Design the fixed foot of a palletizing robot, 300 a year; heights count from the sole and radii from the vertical turning axis. At height 205 it centres and carries a hollow reducer's fixed face, 340 mm across with eighteen M16 threads on a 270 mm circle, and it holds an 86 mm cable tube on the axis. The reducer's turning flange, 440 mm across, runs at heights 253 to 290; stops on the turning body sweep everything beyond radius 245 above height 286, and its rim starts at 312. To zero the axis, a 6 mm gauge pin is pushed in by hand from outside, through the neck at height 299 into a hole in the turning body. The foot bolts to a steel floor plate within 850 × 700 mm. It also houses cable entries (panel sockets for 62 and 43 mm holes, an M20 × 1.5 air union) and a 70 × 100 mm battery board that must stay accessible. Loads reach 32 kN m of tilt in a crash and 7.8 kN m about the axis, in dust and splashes.

This is a heavy hollow body with a box on its side, and 300 a year suits a sand casting in plain iron with one core. A cone spreads from the neck to a 740 × 600 mm foot. Only four corner pads touch the floor; they stand 10 mm below the rest, so the rest of the foot's underside stays as cast.

Eight M20 bolts at about 370 mm radius hold by friction: 8 × 110 kN × 0.15 × 0.37 m = 49 kN m against 7.8. The crash takes at most 22 kN off a bolt. The deck under the reducer is 35 mm thick with six 22 mm ribs below, and the M16 screws enter from the hollow underneath.

The neck's wall is 15 mm at the top, at least 4.5 mm clear of the turning flange and 3 mm of the stops. The gauge pin's hole is at 150°, which the movable stop never covers at zero. At 90° the pin could not enter: with the axis at zero, that stop is parked across 76° to 114° at heights 296 to 312, only 4 mm outside the neck. The turning body's designer is asked to move the mating hole, 6 mm wide and 8 mm deep at height 299, from 90° to 150° as well; there too it falls midway between two of the reducer's flange screws. The box's socket wall runs at 30° to the foot, which gives the plugs room beside the bolts. A faced opening takes a lid that carries the board.

CAD program (CadQuery, mm):

```python
"""Base."""

import math
import cadquery as cq


def polar(radius, angle, z=0):
    return cq.Vector(radius * math.cos(math.radians(angle)), radius * math.sin(math.radians(angle)), z)


DRAFT, LEAD_IN = 2, 1
PILOT = 5  # depth of the recesses that centre a reducer's output
GROOVE_WIDTH = 4
GROOVE_DEPTH = 2.3
WAIST_RING = 150
PITCH = {3: 0.5, 4: 0.7, 5: 0.8, 6: 1, 8: 1.25, 10: 1.5, 12: 1.75, 16: 2, 20: 2.5}
CLEAR = {3: 3.4, 4: 4.5, 5: 5.5, 6: 6.6, 8: 9, 10: 11, 12: 13.5, 16: 17.5, 20: 22}
SINK = {5: 10, 6: 11, 8: 15, 10: 18, 12: 20, 16: 26, 20: 40}
WAIST_OUTPUT, WAIST_FLANGE, WAIST_TAPS = 340, 440, (135, range(10, 360, 20))
FOOT_LENGTH, FOOT_LOW, FOOT_TOP, PAD_TOP, PAD_FROM = 740, 10, 37, 46, 192
FOOT_WIDTH = 600
BOLT_PITCHES, JACK_PITCH, LOCATOR_PITCH, LOCATOR = [(656, 400), (490, 524)], (570, 450), (570, 530), 16
BOLT_SINK = 2
SKIRT_R, SKIRT_TOP, NECK_R, NECK_FROM, NECK_TOP = 296, 85, 243, 205, 309
DECK_LOW, WAIST_Z, BASE_WALL = 170, 205, 46
BOX_X, BOX_TOP = -370, 178
BOX_WIDTH, BOX_WALL, BOX_MIDDLE, BOX_DRAFT = 220, 22, 99, 1.5
LID_SHEET = 3.04
LID_SPOTS = [(u, v) for u in (-67, -32, 32, 67) for v in (-98, -33, 33, 98) if abs(u) > 32 or abs(v) > 33]
WING_TURN, WING_OUT, WING_TOP, WING_WALL = 30, 288, 166, 16  # the box's far wall runs slantwise to the skirt, which gives the plugs room
WING_ROOM = [(-348, 40, 8), (-250, 40, 8), (-190, 201, 8), (-348, 110, 6)]
POWER_SHELL, SIGNAL_SHELL = (-211, 116, 55.6, 62), (-127, 116, 39.7, 43)  # MIL-DTL-5015 shells 40 and 28: x, z, pitch, bore
SHELLS = (POWER_SHELL, SIGNAL_SHELL)
AIR_INLET = (-226, 62)
UNION_THREAD = 20
BULKHEAD_X = -262
GROMMET_Y = -16
GROMMET_HEIGHTS = (128, 72)
GROMMET_HOLE = 46
BASE_CLAMP_X = -178  # the two clamps that keep the waist's twist from the grommets and sockets
DRAIN_ANGLE, DRAIN_Z, DRAIN_IN, DRAIN_STEP, DRAIN_OUT = 80, 187, 58, 150, 260  # the waist's grease outlet, between two of the reducer's screws
BLOCK_ANGLES, BLOCK_R, BLOCK_Z, BLOCK_PITCH, BLOCK_BACK = (60, 120), 270, 250, 40, -20  # seats for a site's stop blocks
TUBE_SEAT = 86
NECK_PAD, NECK_PAD_TOP = 252, 217
POINTER_ANGLE = 208
CLAMP_SIZE = (50, 72, 56)
CLAMP_PITCH = 58
FLIP = cq.Location((0, 0, 0), (1, 0, 0), 180)
SIDE = cq.Location(cq.Plane.named("XZ"))


def pos(x, y, z=0):
    return cq.Location(cq.Vector(x, y, z))


def about_z(angle):
    return cq.Location((0, 0, 0), (0, 0, 1), angle)


def facing(origin, normal, x_dir):
    return cq.Location(cq.Plane(origin=origin, xDir=x_dir, normal=normal))


def radial(angle, radius, z):
    """A place on a round face, looking outward."""
    return about_z(angle) * cq.Location((radius, 0, z), (0, 1, 0), 90)


def box_wall(x, z):
    """A place on the connector box's far wall, x along it."""
    return about_z(WING_TURN) * cq.Location((x, WING_OUT, FOOT_LOW), (1, 0, 0), BOX_DRAFT - 90) * pos(0, FOOT_LOW - z)


def circle_of(diameter, count, z=0, start=0):
    return [cq.Location(polar(diameter / 2, start + 360 * k / count, z)) for k in range(count)]


def grid_of(dx, dy, z=0):
    return [pos(u * dx / 2, v * dy / 2, z) for u in (-1, 1) for v in (-1, 1)]


def pair_of(pitch):
    return [pos(0, v * pitch / 2) for v in (-1, 1)]


def on(frame, places):
    return [frame * place for place in places]


WAIST_SEAT = pos(0, 0, WAIST_Z)
LID_SEAT = facing((BOX_X, 0, BOX_MIDDLE), (-1, 0, 0), (0, 0, 1))
SOCKET_SEATS, AIR_SEAT = [box_wall(x, z) for x, z, pitch, bore in SHELLS], box_wall(*AIR_INLET)
SOCKET_SPOTS = [p for at, (x, z, pitch, bore) in zip(SOCKET_SEATS, SHELLS) for p in on(at, grid_of(pitch, pitch))]
NECK_PLUG = facing((-8, -NECK_R, 255), (0, -1, 0), (1, 0, 0))
GROMMET_SEATS = [facing((BULKHEAD_X, GROMMET_Y, z), (-1, 0, 0), (0, 0, 1)) for z in GROMMET_HEIGHTS]
BASE_CLAMP = pos(BASE_CLAMP_X, GROMMET_Y, GROMMET_HEIGHTS[0] + CLAMP_SIZE[2] / 2) * FLIP
EARTH_SEAT = facing((BOX_X + 20, -74, 56), (-1, 0, 0), (0, 1, 0))
BLOCK_SEATS = [about_z(angle) * pos(BLOCK_R, 0, BLOCK_Z) for angle in BLOCK_ANGLES]
WAIST_DRAIN = radial(DRAIN_ANGLE, DRAIN_OUT, DRAIN_Z)
CLAMP_SPOTS = pair_of(CLAMP_PITCH)
ZERO_PIN = 6
WAIST_PIN = 299
WAIST_GAUGE = radial(150, NECK_R, WAIST_PIN)  # where the movable stop never hides it at zero
WAIST_DOT = cq.Location(polar(12 + LID_SHEET, POINTER_ANGLE + 90)) * radial(POINTER_ANGLE, NECK_R, 278)


def placed(body, *places):
    """Copies of a body, one at each place."""
    return cq.Workplane().newObject([body.val().moved(place) for place in places])


def outline(nodes, grow=0, z=0):
    """A closed wire of lines and arcs, anticlockwise through rounded corners (x, y, r), moved outward by grow."""
    ways = [math.degrees(math.atan2(b[1] - a[1], b[0] - a[0])) for a, b in zip(nodes, nodes[1:] + nodes[:1])]
    arcs = []
    for k, (x, y, r) in enumerate(nodes):
        turn = (ways[k] - ways[k - 1]) % 360
        centre = cq.Vector(x, y, z) + polar(r / math.cos(math.radians(turn / 2)), ways[k - 1] + turn / 2 + 90)
        arcs.append([centre + polar(r + grow, ways[k - 1] - 90 + turn * f) for f in (0, 0.5, 1)])
    edges = []
    for a, b in zip(arcs, arcs[1:] + arcs[:1]):
        edges += [cq.Edge.makeThreePointArc(*a), cq.Edge.makeLine(a[2], b[0])]
    return cq.Wire.assembleEdges(edges)


def slab(nodes, z0, z1, parting=0, edge=(0, 0), draft=DRAFT, grow=0):
    """An outline from z0 to z1, drafted away from the parting, with its lower and upper edges rounded."""
    if draft:
        levels = sorted({z0, min(max(parting, z0), z1), z1})
        wires = [outline(nodes, grow - abs(z - parting) * math.tan(math.radians(draft)), z) for z in levels]
        solid = cq.Solid.makeLoft(wires, True)
    else:
        solid = cq.Solid.extrudeLinear(outline(nodes, grow, z0), [], cq.Vector(0, 0, z1 - z0))
    body = cq.Workplane(obj=solid)
    for side, radius in zip(("<Z", ">Z"), edge):
        if radius:
            body = body.faces(side).edges().fillet(radius)
    return body


def oblong(x0, y0, x1, y1, r):
    return [(x0, y0, r), (x1, y0, r), (x1, y1, r), (x0, y1, r)]


def turned(profile):
    """A half section (radius, z), turned about the z axis."""
    return cq.Workplane("XZ").polyline(profile).close().revolve(360, (0, 0, 0), (0, 1, 0))


def ring(inner, outer, z0, z1):
    return turned([(inner / 2, z0), (outer / 2, z0), (outer / 2, z1), (inner / 2, z1)])


def seat(diameter, depth, above=8):
    """A bored recess under z = 0, with its lead-in."""
    r = diameter / 2
    return turned([(0, -depth), (r, -depth), (r, -LEAD_IN), (r + LEAD_IN, 0), (r + LEAD_IN, above), (0, above)])


def groove(bore):
    """The groove of a face O-ring, under z = 0."""
    return ring(bore - 1, bore - 1 + 2 * GROOVE_WIDTH, -GROOVE_DEPTH, 1)


def tapped(places, d, depth, through=False):
    """Tapped holes; a blind one has its drill's run-out."""
    if through:
        profile = [(0, -depth - 1), (d / 2, -depth - 1), (d / 2, 3), (0, 3)]
    else:
        core, floor = (d - PITCH[d]) / 2, -depth - 3 * PITCH[d]
        profile = [(0, floor - 0.6 * core), (core, floor), (core, -depth), (d / 2, -depth), (d / 2, 3), (0, 3)]
    return placed(turned(profile), *places)


def cleared(places, d, depth, sink=0):
    """Clearance holes, each with its counterbore."""
    r = CLEAR[d] / 2
    mouth = [(r, -sink), (SINK[d] / 2, -sink), (SINK[d] / 2, 3)] if sink else [(r, 3)]
    return placed(turned([(0, -depth - 1), (r, -depth - 1), *mouth, (0, 3)]), *places)


def bored(places, d, depth):
    """Plain blind holes, each with its drill's point."""
    return placed(turned([(0, -depth - 0.3 * d), (d / 2, -depth), (d / 2, 3), (0, 3)]), *places)


def output_spots(tap, z=0):
    radius, angles = tap
    return [cq.Location(polar(radius, angle, z)) * FLIP for angle in angles]


BASE_HOLES = [cleared([p for pitch in BOLT_PITCHES for p in grid_of(*pitch, PAD_TOP)], 20, PAD_TOP, BOLT_SINK),
              cleared(on(WAIST_SEAT, output_spots(WAIST_TAPS, DECK_LOW - WAIST_Z)), 16, WAIST_Z - DECK_LOW, 2),
              tapped([LID_SEAT * pos(u, v) for u, v in LID_SPOTS], 6, 14),
              tapped([EARTH_SEAT, *on(BASE_CLAMP, CLAMP_SPOTS)], 6, 14),
              tapped(SOCKET_SPOTS, 4, 10),
              tapped([AIR_SEAT], UNION_THREAD, WING_WALL + 3, True),
              tapped([WAIST_DRAIN], 16, 14, True),
              tapped([NECK_PLUG], 16, 21, True),  # opens into the dry well, to look for leaks
              tapped([p for at in BLOCK_SEATS for p in on(at, pair_of(BLOCK_PITCH))], 16, 30),
              tapped(grid_of(*JACK_PITCH, PAD_TOP), 16, PAD_TOP, True),
              cleared(circle_of(384, 6, WAIST_Z + PILOT, 35), 8, WAIST_Z + PILOT - DECK_LOW)]  # drains
BASE_BORES = [bored([WAIST_GAUGE], ZERO_PIN, 20), bored([WAIST_DOT], 3, 3), bored(grid_of(*LOCATOR_PITCH, PAD_TOP), LOCATOR, PAD_TOP + 2),
              bored([WAIST_DRAIN], 14.5, DRAIN_OUT - DRAIN_STEP), bored([radial(DRAIN_ANGLE, DRAIN_STEP, DRAIN_Z)], 12, DRAIN_STEP - DRAIN_IN + 6),
              bored([WAIST_SEAT * cq.Location(polar(DRAIN_IN, DRAIN_ANGLE))], 10, WAIST_Z - DRAIN_Z)]


def base_skin():
    x, y = FOOT_LENGTH / 2, FOOT_WIDTH / 2
    skin = (
        turned([(0, FOOT_LOW), (SKIRT_R, FOOT_LOW), (SKIRT_R - 3, SKIRT_TOP), (NECK_R + 1, NECK_FROM), (NECK_R - 2, NECK_TOP), (0, NECK_TOP)])
        .edges("%CIRCLE")
        .filter(lambda e: SKIRT_TOP - 1 < e.Center().z < NECK_FROM + 1)
        .fillet(20)
    )
    skin = skin.union(slab(oblong(4 - x, 4 - y, x - 4, y - 4, 70), FOOT_LOW, FOOT_TOP, FOOT_LOW, (0, 4)))
    pad = slab([(PAD_FROM, 150, 10), (x, 150, 10), (x, y, 62), (PAD_FROM, y, 8)], 0, PAD_TOP, FOOT_LOW, (0, 4))
    skin = skin.union(pad.mirror("YZ", union=True).mirror("XZ", union=True))
    box = slab(oblong(BOX_X - 30, -BOX_WIDTH / 2, -180, BOX_WIDTH / 2, 14), FOOT_LOW, BOX_TOP, FOOT_LOW, (0, 3), BOX_DRAFT, 4)
    wing = placed(slab(oblong(-290, 160, -20, WING_OUT, 14), FOOT_LOW, WING_TOP, FOOT_LOW, (0, 3), BOX_DRAFT), about_z(WING_TURN))
    within = cq.Workplane().box(-BOX_X, 1000, 400, centered=(False, True, False)).translate((BOX_X, 0, 0))
    skin = skin.union(box.intersect(within)).union(wing.intersect(within))
    skin = skin.union(slab(oblong(-NECK_PAD - 1, -22, 10 - NECK_R, 22, 6), BOX_TOP - 5, NECK_PAD_TOP, BOX_TOP - 5, (0, 3)))
    block = slab(oblong(-45, -46, 22, 46, 14), FOOT_TOP - 5 - BLOCK_Z, 3, FOOT_TOP - 5 - BLOCK_Z, (0, 2), 1.2)
    skin = skin.union(placed(block, *BLOCK_SEATS))
    drain = slab(oblong(NECK_R - 13, -18, DRAIN_OUT + 1.6, 18, 8), DRAIN_Z - 47, DRAIN_Z + 17, DRAIN_Z - 47, (0, 3))
    return skin.union(placed(drain, about_z(DRAIN_ANGLE)))


def base_room():
    """The hollow under the deck, with six ribs and the clamps' boss, and the connector box behind its bulkhead."""
    r = SKIRT_R - BASE_WALL
    room = (
        turned([(0, -25), (r - 1.2, -25), (r, FOOT_LOW), (r - 3, SKIRT_TOP - 7), (r - 42, DECK_LOW), (0, DECK_LOW)])
        .edges("%CIRCLE")
        .filter(lambda e: e.Center().z > 20)
        .fillet(10)
    )
    rib = slab([(165, DECK_LOW + 20, 5), (165, DECK_LOW - 10, 5), (r - 6, FOOT_LOW + 5, 5), (r + 30, FOOT_LOW + 5, 5), (r + 30, DECK_LOW + 20, 5)],
               -11, 11, edge=(4, 4), draft=0)
    room = room.cut(placed(rib, *(about_z(angle) * SIDE for angle in (20, 80, 140, 220, 280, 340))))
    clamp_boss = slab(oblong(-60, -CLAMP_SIZE[1] / 2 - 3, CLAMP_SIZE[0] / 2, CLAMP_SIZE[1] / 2 + 3, 8), -20, 0, 0, draft=-DRAFT)
    room = room.cut(placed(clamp_boss, BASE_CLAMP))
    skirt = turned([(0, 0), (r + 13, 0), (r + 11, SKIRT_TOP - 5), (r - 27, DECK_LOW), (0, DECK_LOW)])
    room = room.union(slab(WING_ROOM, PAD_TOP, WING_TOP - WING_WALL, draft=0).cut(skirt))
    half = BOX_TOP - BOX_WALL - BOX_MIDDLE
    box = slab(oblong(-half, BOX_WALL - BOX_WIDTH / 2, half, BOX_WIDTH / 2 - BOX_WALL, 6), BOX_X - BULKHEAD_X, 5, draft=0)
    room = room.union(placed(box, LID_SEAT))
    room = room.cut(placed(slab(oblong(-24, -10, 10, 24, 8), BOX_X + 19 - BULKHEAD_X, 0, draft=0), EARTH_SEAT))
    room = room.union(placed(ring(0, GROMMET_HOLE, -50, 1), *GROMMET_SEATS))
    for place, (x, z, pitch, bore) in zip(SOCKET_SEATS, SHELLS):
        room = room.union(placed(ring(0, bore, -WING_WALL - 4, 1), place))
    return room


def base_well():
    r, low, top = WAIST_FLANGE / 2 + 6, WAIST_Z + PILOT, NECK_TOP + 1
    foot = r - (top - low) * math.tan(math.radians(1.5))
    return turned([(0, low), (foot, low), (r, top), (0, top)]).faces("<Z").edges().fillet(6)


base = base_skin().cut(base_room()).cut(base_well())
base = base.cut(placed(seat(WAIST_OUTPUT, PILOT), pos(0, 0, WAIST_Z + PILOT)))
base = base.cut(placed(seat(TUBE_SEAT, 50), WAIST_SEAT))
base = base.cut(placed(groove(WAIST_RING), WAIST_SEAT))
for holes in BASE_HOLES + BASE_BORES:
    base = base.cut(holes)
base = base.cut(placed(slab(oblong(BLOCK_BACK, -60, 30, 60, 1), 0, 5, draft=0), *BLOCK_SEATS))

result = base
```
